The hood covers a mower's flail rotor, whose blades sweep a 157 mm radius; with the rotor's axis as datum, y rearwards and z up, the rotor can be set up to 18 mm higher. It is welded between two side plates with inner faces at x = 220 and -257, ahead of an engine bed at y = 223, and carries a bearing plate with about 300 N of belt pull and a throttle lever on M5 screws at x = -125, y = -50 and 2. Grass enters at the front, and the cuttings leave low at the rear, under a deflector that is welded on from x = -172 to 130, above z = -47. Stones will hit it; 200 are needed a year.

Stones and the bearing plate ask for more than cover sheet, so I take 3.04 mm S235. One blank, 477 mm wide, is laser-cut and folded five times.

The section follows the blade circle in flats. The rear wall's outer face stands at y = 187, which leaves 27 mm to the tips. Over the rear slope about 34 mm are left, and still 20 with the rotor set fully up. The flat top at z = 205 takes the throttle's two 5.5 mm holes.

At the front the sheet ends well above the axis, so that tall grass can enter, and a turned-down lip of about 25 mm stiffens the free edge. The outlet in the rear wall is 287 mm wide and 72 mm high, open at the bottom. It lies inside the deflector's width and below it, so the cuttings come out under it. Cut edges get a 0.3 mm chamfer.

CAD program (CadQuery, mm):

```python
"""Hood. Here y and z are the machine's: the rotor's axis lies at y = 105, z = 204. x is as in the brief."""

import cadquery as cq

SIDES = (1, -1)  # left, right
SKIN_T = 3.04
BEND_R = {SKIN_T: 3.2}
EDGE_BREAK = 0.3  # sheet that is too large to tumble has its cut edges brushed to a chamfer; in small holes only the burr is taken off
FRAME_L = 950
HEAD_LEFT, HEAD_RIGHT = 220, -257  # the cheeks' inner faces
HEAD_W = HEAD_LEFT - HEAD_RIGHT
HOOD = [(-131, 346), (-118, 368), (-46, 333), (36, 409), (168, 409), (292, 295), (292, 58)]  # lip to rear wall, outer face
HOOD_GAP = (-167, 120, 130)  # where the cuttings leave: from x, to x, top
THROTTLE_AT = (-125, 81)
THROTTLE_FEET = 52


def folded(points, t):
    """The section of a bent sheet: one face runs through points, and the metal lies to its left."""
    r = BEND_R[t]
    ways = [(cq.Vector(*b) - cq.Vector(*a)).normalized() for a, b in zip(points, points[1:])]
    far, bends = [], []
    for p, a, b in zip(points, [ways[0], *ways], [*ways, ways[-1]]):
        mitre = cq.Vector(-a.y - b.y, a.x + b.x) * (t / (1 + a.dot(b)))
        far.append((p[0] + mitre.x, p[1] + mitre.y))
        turn = a.cross(b).z
        if abs(turn) > 1e-6:
            bends += [(p, r + t if turn > 0 else r), (far[-1], r if turn > 0 else r + t)]
    section = cq.Sketch().polygon([*points, *far[::-1], points[0]])
    for (u, v), radius in bends:
        section = section.reset().vertices(cq.selectors.NearestToPointSelector((u, v, 0))).fillet(radius)
    return section.reset()


THROTTLE_SCREWS = [(THROTTLE_AT[0], THROTTLE_AT[1] + s * THROTTLE_FEET / 2) for s in SIDES]

gap = (
    cq.Workplane("XY")
    .box(HOOD_GAP[1] - HOOD_GAP[0], 20, HOOD_GAP[2], centered=False)
    .edges("|Y")
    .fillet(6)
    .translate((HOOD_GAP[0], HOOD[6][0] - 10, 0))
)
screws = cq.Workplane("XY").pushPoints(THROTTLE_SCREWS).circle(5.5 / 2).extrude(FRAME_L)

hood = (
    cq.Workplane("YZ", origin=(HEAD_RIGHT, 0, 0))
    .placeSketch(folded(HOOD[::-1], SKIN_T))
    .extrude(HEAD_W)
    .cut(gap)
    .cut(screws)
)

# the cut edges on both faces of the sheet, without the short ones across its thickness
gap_walls = hood.faces(
    cq.selectors.BoxSelector(
        (HOOD_GAP[0] - 1, HOOD[6][0] - 10, 0),
        (HOOD_GAP[1] + 1, HOOD[6][0] + 10, HOOD_GAP[2] + 1),
    )
)
hood = (
    hood.faces("<X or >X or <Y or <Z")
    .edges()
    .add(gap_walls.edges())
    .filter(lambda e: abs(e.Length() - SKIN_T) > 0.001)
    .chamfer(EDGE_BREAK)
)

result = hood
```
